The main shell of a pool robot joins tub, handle, filter and lid. Datum: pool floor, midway between the wheels; x right as seen from the front, y rear, z up.

- Tub rim at z 205.5; 4.2 mm screws at (±80, -129), (±133, -20), (±35.4, 147), (±64.6, 147).
- Grip bar across the front, tilted 23.5°, on 4.2 mm screws at (±105, -161, 192) and (±105, -167, 179). It lifts 180 N, pulling along these screws as the robot hangs nose up; hand room behind.
- Filter, 243 x 121 mm, centred at y -55, hangs by a 5 mm flange at z 220 and lifts out.
- Pump intake: 102 mm round at y 70.5.
- Skirt: six 3.5 mm screws from below at x ±160, y -70, 20, 110, z 146. Track tops reach z 140.
- Lid hook: 24 mm wide, catches forward under an edge at y -135.3, z 205.5.
- Lid rim: falls from z 247 at y -146 to z 208 at y -40.
- Rear cover: shares the four screws at y 147; its lower edge falls from z 208 at y 102 to z 187 at y 160.
- Cable sleeve: 18 mm round, upright at (-119, -193), top at z 179, in a hollow of the skirt that is 26 mm across outside.
- Foam floats push on at (±94; 45, 101) above and (±89; 83.5, 119.5) below.
- Sun, chlorine; 30,000 a year.

Sun rules out most cheap shell plastics; ASA keeps its colour and toughness. One moulding with 2.5 mm walls carries all these neighbours, so their positions come from one tool.

A level deck rests on the tub's rim and takes the eight screws. Round the filter's opening a collar rises to z 220, where the flange hangs, with 0.8 mm of play on each side.

The front is scooped out behind the bar, about 190 mm wide at the top, for the hand. At 180 N each grip screw carries 45 N. Pads inside the skin, square to the tilted screws, give their heads a flat seat. A front slide cores the openings for them. The pads are 15 mm wide and reach 9 mm past the lower screw's axis, which leaves over 2 mm of plastic on each side of these openings and below them. Pads 12 mm wide that end 3 mm higher would leave only 0.6 to 1 mm on each side, and below under 0.5 mm that runs out to nothing near the skin, too thin to mould soundly where the robot is lifted.

The lower edge steps up from z 112 in the middle to 146 over the tracks, 6 mm clear of them. Tabs, 3 mm thick, hold the skirt there. The hook's slot is chamfered, so the lid latches when pushed shut. The floats sit on eight 8 mm pegs.

The model, in CadQuery:

```python
"""Upper body. The band is the grip bar, the baskets are the filter and the apron is the skirt."""

import math
import cadquery as cq

WALL = 2.5
DRAFT = 0.6
VESTIGE = 0.6  # room for the stub of a gate
SMALL_CLEAR = 4
LARGE_CLEAR = 4.8
LARGE_BOSS = 8.8
HULL_ROWS = [(100, 153.5, -193, 184, 66, 55), (130, 152.5, -188.5, 182.5, 66, 57), (168, 150.5, -179, 180, 67, 60), (208, 145, -165, 177, 66, 64), (246, 137.5, -148, 174, 61, 69), (264, 133, -134.5, 172, 55, 72), (280, 128.5, -116, 170, 48, 76), (296, 123.5, -92, 168, 40, 80)]
DECK_Z = 208
SEAM_FRONT, SEAM_KNEE_Y = (-146, 247), -40  # the lid's rim falls from the pillars to the deck
REBATE_FROM_Y, REBATE_LOW, REBATE_STEP = 102, (160, 187), (138.5, 170, 58)  # the rear cover reaches down over a step
BODY_HEM = [(0, 112), (110, 112), (130, 126), (146, 146), (200, 146)]  # x, z of the body's lower edge, under the apron
RECESS_Y, RECESS_FLOOR, RECESS_R = -141, 138, 36
RECESS_HALF = (87, 96)  # at the floor, at the lid
UPSTAND_Z, SILL_Z = 223, 210.5
WELL_HALF, WELL_FRONT = 130, -127
LID_GATE_Y = 10  # on the left rim
DECK_VENTS, DECK_VENT_D = [(s * 102, y) for s in (1, -1) for y in (-135, 155)], 5  # let the air out between tub and shell
BODY_SCREWS = [(s * x, y) for x, y in ((80, -129), (133, -20)) for s in (1, -1)]
SKIRT_SCREWS, TAB_T = [(s * 160, y) for y in (-70, 20, 110) for s in (1, -1)], 3
TAB_Z = BODY_HEM[-1][1]
BAND_TILT = 23.5
BAND_NOSE = (-184, 214.5)
BAND_SCREW_X, BAND_SCREW_Z, BAND_SEAT_Y, BAND_PAD = 105, (-11, -26), 30, 3.2
HINGE_X = 50
STOP_HALF = 7.6
COVER_TOWER = 14
COVER_SCREWS = [(s * HINGE_X + t * (STOP_HALF + COVER_TOWER / 2), 147) for s in (1, -1) for t in (1, -1)]
LATCH_HALF = 43.5
HOOK_HALF = 12
HOOK_Y = -135
HOOK_SLOT = (HOOK_Y - 0.3, -125.5)
SLEEVE_X = -119
SLEEVE_Y = -193
SLEEVE_D = 18
BASKET_Y = -55
COLLAR_Z = 220
BASKET_R = 14
BASKET_HALF, BASKET_DEPTH = (118, 121.5), (48.5, 60.5)  # half sizes of the fine basket at its floor and its rim
FLOAT_X = 94
FLOAT_Y = 73
FLOAT_PEGS = (-28, 28)
TRIM_X = 89
TRIM_Y = 101.5
TRIM_PEGS = (-18, 18)
INTAKE_Y, INTAKE_D = 70.5, 102
BAND_AT = cq.Location((0, *BAND_NOSE), (1, 0, 0), -BAND_TILT)


def lean(height, angle=DRAFT):
    return abs(height) * math.tan(math.radians(angle))


def post(d, z0, z1, angle=DRAFT):
    """A round boss or cored hole, d across at z0, that narrows toward z1."""
    toward = cq.Vector(0, 0, math.copysign(1, z1 - z0))
    return cq.Solid.makeCone(d / 2, d / 2 - lean(z1 - z0, angle), abs(z1 - z0), cq.Vector(0, 0, z0), toward)


def outline(x0, x1, y0, y1, z, front=0, rear=None):
    """A level rectangle, with radii at its front and rear corners."""
    if not front:
        return cq.Wire.makePolygon([cq.Vector(x, y, z) for x, y in ((x0, y0), (x1, y0), (x1, y1), (x0, y1))], close=True)
    rear = rear or front
    corners = [(x1 - front, y0 + front, front, -90), (x1 - rear, y1 - rear, rear, 0), (x0 + rear, y1 - rear, rear, 90), (x0 + front, y0 + front, front, 180)]
    arcs = [cq.Edge.makeCircle(r, cq.Vector(x, y, z), cq.Vector(0, 0, 1), a, a + 90) for x, y, r, a in corners]
    return cq.Wire.assembleEdges([e for a, b in zip(arcs[-1:] + arcs, arcs) for e in (cq.Edge.makeLine(a.endPoint(), b.startPoint()), b)])


def block(x0, x1, y0, y1, z0, z1, r=0, angle=DRAFT):
    """A rib, pad or pocket of these sizes at z0 that narrows toward z1."""
    d = lean(z1 - z0, angle)
    return cq.Solid.makeLoft([outline(x0, x1, y0, y1, z0, r), outline(x0 + d, x1 - d, y0 + d, y1 - d, z1, r and r - d)], True)


def across(points, x0, x1):
    """A side view, as points (y, z), drawn out from x0 to x1."""
    return cq.Workplane("YZ", origin=(x0, 0, 0)).polyline(points).close().extrude(x1 - x0)


def fin(points, t, start, toward):
    """A rib about the plane x = 0 with the side view (y, z), t thick at start and thinner toward the other value of z."""
    half = lambda z: t / 2 - lean(1) * (z - start) * math.copysign(1, toward - start)
    faces = [cq.Wire.makePolygon([cq.Vector(s * half(z), y, z) for y, z in points], close=True) for s in (-1, 1)]
    return cq.Solid.makeLoft(faces, True)


def at(points, solid):
    """Copies of a solid, one at each point (x, y)."""
    return cq.Workplane("XY").pushPoints(points).eachpoint(lambda place: solid.moved(place))


def whole(half):
    """A list of points from the middle outward, with its mirror image in x."""
    return [(-p[0], *p[1:]) for p in half[:0:-1]] + list(half)


def slopes(values, over):
    last = len(values) - 1
    return [(values[min(k + 1, last)] - values[max(k - 1, 0)]) / (over[min(k + 1, last)] - over[max(k - 1, 0)]) for k in range(last + 1)]


def hull(d=0):
    forward = slopes([r[2] for r in HULL_ROWS], [r[0] for r in HULL_ROWS])
    return cq.Solid.makeLoft([outline(d - w, w - d, y0 + d * math.hypot(1, s), y1 - d, z, r0 - d, r1 - d) for (z, w, y0, y1, r0, r1), s in zip(HULL_ROWS, forward)])


def under_hem(half):
    """All that lies below a lower edge, given as (x, z) from the middle outward."""
    z = half[-1][1]
    points = whole(half) + [(260, z), (260, 0), (-260, 0), (-260, z)]
    return cq.Workplane("XZ").polyline(points).close().extrude(260, both=True)


def under_seam(d=0):
    """All that lies below the lid's rim and the deck."""
    (y, z), knee = SEAM_FRONT, SEAM_KNEE_Y
    return across([(-260, z - d), (y, z - d), (knee, DECK_Z - d), (260, DECK_Z - d), (260, 0), (-260, 0)], -260, 260)


def over_rebate(d=0):
    """All that lies above the rear cover's lower edge."""
    (y, z), start = REBATE_LOW, REBATE_FROM_Y
    rise = (DECK_Z - z) / (y - start) * 20
    return across([(start - 20, DECK_Z + rise - d), (y, z - d), (260, z - d), (260, 330), (start - 20, 330)], -260, 260)


def recess(d=0):
    """The scoop behind the handle."""
    (low, high), r = RECESS_HALF, RECESS_R + d
    z0, z1, sections = RECESS_FLOOR - d, 270, []
    for y, rise, narrow in ((RECESS_Y - 70, -4, 0), (RECESS_Y - 40, 0, 0), (RECESS_Y - 17, 6, 0.5), (RECESS_Y - 5, 17, 1), (RECESS_Y - 1, 32, 1.2)):
        a, b, z = low + d - narrow, high + 2 + d - narrow, z0 + rise
        front, back = y + d, y + d + lean(z1 - z)
        wire = cq.Wire.makePolygon([cq.Vector(*p) for p in ((-a, front, z), (a, front, z), (b, back, z1), (-b, back, z1))], close=True)
        sections.append(wire.fillet2D(r, sorted(wire.Vertices(), key=lambda v: v.Z)[:2]))
    return cq.Solid.makeLoft(sections)


def body_form(d=0):
    """The upper body's solid, d under its outer faces."""
    half, rear, r = REBATE_STEP
    return (
        cq.Workplane(obj=hull(d))
        .intersect(under_seam(d))
        .cut(over_rebate(d).cut(block(d - half, half - d, -100, rear - d, 170, 260, r - d)))
        .cut(recess(d))
        .cut(block(-WELL_HALF - d, WELL_HALF + d, WELL_FRONT - d, 20, DECK_Z - d, 270, 22 + d, -1))
        .cut(block(-RECESS_HALF[1] + 3 - d, RECESS_HALF[1] - 3 + d, RECESS_Y - 5, WELL_FRONT + 10, DECK_Z - d, 270, angle=-1))
    )


def rim_block(out, z0, z1, angle=DRAFT):
    """A block on the outline of the basket's rim, larger by out."""
    w, h = BASKET_HALF[1] + out, BASKET_DEPTH[1] + out
    return block(-w, w, BASKET_Y - h, BASKET_Y + h, z0, z1, BASKET_R + out, angle)


def band_screw_way(side):
    """The body's pocket for two of the band's bosses and the holes for their screws, cored level from the front."""
    upper, lower = [cq.Vector(*(BAND_AT * cq.Location((side * BAND_SCREW_X, BAND_SEAT_Y, z))).toTuple()[0]) for z in BAND_SCREW_Z]
    slant, middle = math.tan(math.radians(BAND_TILT)), (upper + lower) * 0.5
    behind_seat = across([(BAND_SEAT_Y, -100), (BAND_SEAT_Y + 100, -100), (BAND_SEAT_Y + 100, 100), (BAND_SEAT_Y, 100)], -200, 200)
    way = (
        cq.Workplane("XZ", origin=(middle.x, middle.y + 9, middle.z + 1.5))
        .slot2D(upper.z - lower.z + LARGE_BOSS + 4, LARGE_BOSS + 1, 90)
        .extrude(80, taper=-1)
        .cut(cq.Workplane(obj=behind_seat.val().moved(BAND_AT)))
    )
    for seat in (upper, lower):
        way = way.union(
            cq.Workplane("XZ", origin=(seat.x, seat.y + BAND_PAD + 2, seat.z - BAND_PAD * slant / 2))
            .slot2D(LARGE_CLEAR + BAND_PAD * slant, LARGE_CLEAR - 0.3, 90)
            .extrude(BAND_PAD + 6, taper=-1)
        )
    return way


def niche(d, top, low):
    """The upright hollow that the cable sleeve stands in, grown by d."""
    return post(SLEEVE_D + 3 + 2 * d, top, low, 1).moved(cq.Location((SLEEVE_X, SLEEVE_Y, 0)))


# tabs that carry the skirt
body = (
    body_form()
    .union(at([(x, y) for x, y in SKIRT_SCREWS if x > 0], block(-13, 5, -6, 6, TAB_Z, TAB_Z + TAB_T, 3)))
    .union(at([(x, y) for x, y in SKIRT_SCREWS if x < 0], block(-5, 13, -6, 6, TAB_Z, TAB_Z + TAB_T, 3)))
    .cut(body_form(WALL))
    .cut(under_hem(BODY_HEM))
)

for s in (1, -1):  # pads under the heads of the band's screws, with over 2 mm left round the openings
    top, low, y = BAND_SCREW_Z[0] + 6, BAND_SCREW_Z[1] - 9, BAND_SEAT_Y + BAND_PAD
    ramp = 8 / math.tan(math.radians(BAND_TILT - 2))
    pad = fin([(y - 8, low), (y, low), (y, top), (y - 8, top + ramp)], 15, top, low)
    pad = pad.moved(BAND_AT * cq.Location((s * BAND_SCREW_X, 0, 0)))
    body = body.union(cq.Workplane(obj=pad).intersect(hull(WALL / 2)))
body = body.cut(band_screw_way(1)).cut(band_screw_way(-1))

# the recess's back wall goes on above the deck, with a notch for the latch
upstand = cq.Workplane(obj=block(-RECESS_HALF[1] + 2, RECESS_HALF[1] - 2, RECESS_Y - 2, RECESS_Y + WALL - 0.5, DECK_Z - 1, UPSTAND_Z)).cut(recess())
notch = cq.Workplane("XY", origin=(0, RECESS_Y, SILL_Z + 20)).box(2 * LATCH_HALF + 2, 8, 40).edges("|Y").fillet(8)
body = body.union(upstand).cut(notch)

(edge, far), under = HOOK_SLOT, DECK_Z - WALL - 1  # slot for the hook, with a lead-in
body = body.cut(across([(edge, under), (far, under), (far, DECK_Z + 1), (edge - 1, DECK_Z + 1), (edge, DECK_Z - 1)], -HOOK_HALF - 1, HOOK_HALF + 1))
deck = cq.Workplane("XY", origin=(0, 0, under))
body = body.cut(deck.pushPoints(DECK_VENTS).circle(DECK_VENT_D / 2).extrude(SEAM_FRONT[1] - under))

body = body.union(rim_block(0.8 + WALL, DECK_Z - 1, COLLAR_Z))  # collar that the baskets hang in
body = body.cut(rim_block(0.8, COLLAR_Z + 1, DECK_Z - WALL - 1))

float_pegs = [(s * FLOAT_X, FLOAT_Y + y) for s in (1, -1) for y in FLOAT_PEGS]
body = body.union(at(float_pegs, post(8, DECK_Z - 1, DECK_Z + 22)))
body = body.cut(at(float_pegs, post(4.4, DECK_Z + 22, DECK_Z)))
trim_pegs = [(s * TRIM_X, TRIM_Y + y) for s in (1, -1) for y in TRIM_PEGS]
body = body.union(at(trim_pegs, post(8, DECK_Z - 1, DECK_Z - WALL - 22)))
body = body.cut(at(trim_pegs, post(4.4, DECK_Z - WALL - 22, DECK_Z - WALL)))

intake = cq.Workplane("XY", origin=(0, INTAKE_Y, under)).circle(INTAKE_D / 2).extrude(WALL + 2)
screws = cq.Workplane("XY", origin=(0, 0, under)).pushPoints(BODY_SCREWS + COVER_SCREWS).circle(LARGE_CLEAR / 2).extrude(WALL + 2)
skirt_screws = cq.Workplane("XY", origin=(0, 0, TAB_Z - 1)).pushPoints(SKIRT_SCREWS).circle(SMALL_CLEAR / 2).extrude(TAB_T + 2)
body = body.cut(intake).cut(screws).cut(skirt_screws)
body = body.cut(niche(WALL + 0.5, 175, 100))

side, rear = -HULL_ROWS[3][1], HULL_ROWS[2][3]  # room for the gates of lid and rear cover
body = body.cut(block(side - 1, side + 2, LID_GATE_Y - 8, LID_GATE_Y + 8, DECK_Z, DECK_Z - VESTIGE))
body = body.cut(block(-3, 3, rear - 6, rear, REBATE_LOW[1], REBATE_LOW[1] - VESTIGE))

result = body
```
